One of two cushions that carry the fixed core of an AC magnet and soften its blow at each closing.
- Datum: axis of a 3 mm steel pin that sticks 3.5 mm out of each side of the core.
- Floor of the base 2.9 mm below the axis, underside of the coil's bobbin 2.9 mm above it. Both are rigid.
- Pocket: 9.2 mm wide across the pin; its end wall is 5.1 mm from the core's side.
- The core's underside hangs 0.4 mm above the floor and should not rattle.
- Steady load with the magnet closed: the contactor's springs lift the core with 20 N, shared by two pads.
- Warm, dry cabinet air.
- 600,000 a year.

To keep the core from rattling, the pad has to be squeezed between floor and bobbin at all times. The room is 5.8 mm high, so I make the pad 6.6 mm high: 0.4 mm of squeeze on each face, or 12% overall. Directly above and below the pin the rubber is 1.8 mm thick, and there the same 0.4 mm is 22%.

It is a plain block, 9 mm wide and 4 mm long, with a 3 mm hole that fits the pin. The length runs past the pin's end, which stops 1.6 mm short of the pocket's wall. The width leaves 0.1 mm a side in the pocket.

The pad stops short of the pocket's end wall because squeezed rubber bulges but hardly loses volume. Between floor, bobbin, walls and core there are only 247 mm³ round the pin. A pad 5 mm long would hold 254 mm³. It would jam or be pinched out over the walls, with little give left for the blow. At 4 mm the pad holds 204 mm³, which leaves 43 mm³ to bulge into, and it still covers the pin.

Nitrile rubber, compression-moulded, suits such a small simple block. The corners have a 1 mm radius. The pad is the same both ways up and fits either side of the core.

CAD program (CadQuery, mm):

```python
"""Core pad, drawn free. Z is the pin's axis and starts at the core's side; the pad's height runs along X."""

import cadquery as cq

DRAFT = 0.5
PLATE_Z = 6.5
STACK = 17
PIN_D = 3
PAD_X, PAD_W, PAD_SQUEEZE = (STACK / 2, 13.5), 9, 0.4
PAD_ROOM = 1  # the pad is so much shorter than its place, for the squeezed rubber to bulge into
BOBBIN_Z = (12.3, 28.4)

outline = (
    cq.Sketch()
    .rect(BOBBIN_Z[0] - PLATE_Z + 2 * PAD_SQUEEZE, PAD_W)
    .vertices()
    .fillet(1)
    .reset()
)

cushion = (
    cq.Workplane("XY")
    .placeSketch(outline)
    .extrude(PAD_X[1] - PAD_X[0] - PAD_ROOM, taper=DRAFT)
    .faces(">Z")
    .workplane()
    .hole(PIN_D)
)

result = cushion
```
